- Each end of a servo motor's rotor needs metal that can be drilled away to balance it, in two planes.
- Shaft seat: 20.03 mm. In front, 3 mm are free between the shaft's 24 mm collar and the core, to be filled. At the rear the seat runs 4 mm past the core.
- The core is 28.6 mm across, with ribs out to 30 mm. Magnets lie on it from radius 14.3 to 17 mm, flush with its ends.
- It must not lead flux from magnet to magnet.
- Stay inside 34 mm diameter.
- Up to 5000 rpm, and some 80 K above room temperature; it must not come loose.
- Pushed on from the shaft's rear end.
- 100,000 a year.

Steel across the magnets' ends would short their flux, so the ring is brass C260, blanked from 3 mm strip and reamed.

The thickness fills the space between collar and core. At 30 mm outside it is level with the core's ribs and overlaps the magnets' ends by 0.7 mm, which gives them a stop lengthways. Between bore and rim 5 mm of solid brass remain for the drill. It goes in from the rim, as the collar covers the front ring's face out to radius 12 mm and leaves only 3 mm bare. A 2 mm hole in the middle of the thickness, 3.5 mm deep, takes out about 0.1 g, and its point stops 0.9 mm short of the shaft.

The bore is 19.98 mm, 0.05 mm under the seat. Brass grows more than steel, by roughly 0.013 mm on this diameter over 80 K, so most of the grip is left when hot. A 0.3 mm chamfer on one edge of the bore leads the ring onto the shaft.

CAD program (CadQuery, mm):

```python
"""Balance ring. It is drilled as each rotor's balancing asks; drawn undrilled"""

import cadquery as cq

BALANCE_RING = (30, 3)
BALANCE_BORE = 19.98  # 0.05 tight, so that the brass still grips when hot


def tube(bore, outside, length):
    return cq.Workplane("XY").circle(outside / 2).circle(bore / 2).extrude(length)


ring = (
    tube(BALANCE_BORE, *BALANCE_RING)
    .faces("<Z")
    .edges(cq.selectors.RadiusNthSelector(0))
    .chamfer(0.3)
)

result = ring
```
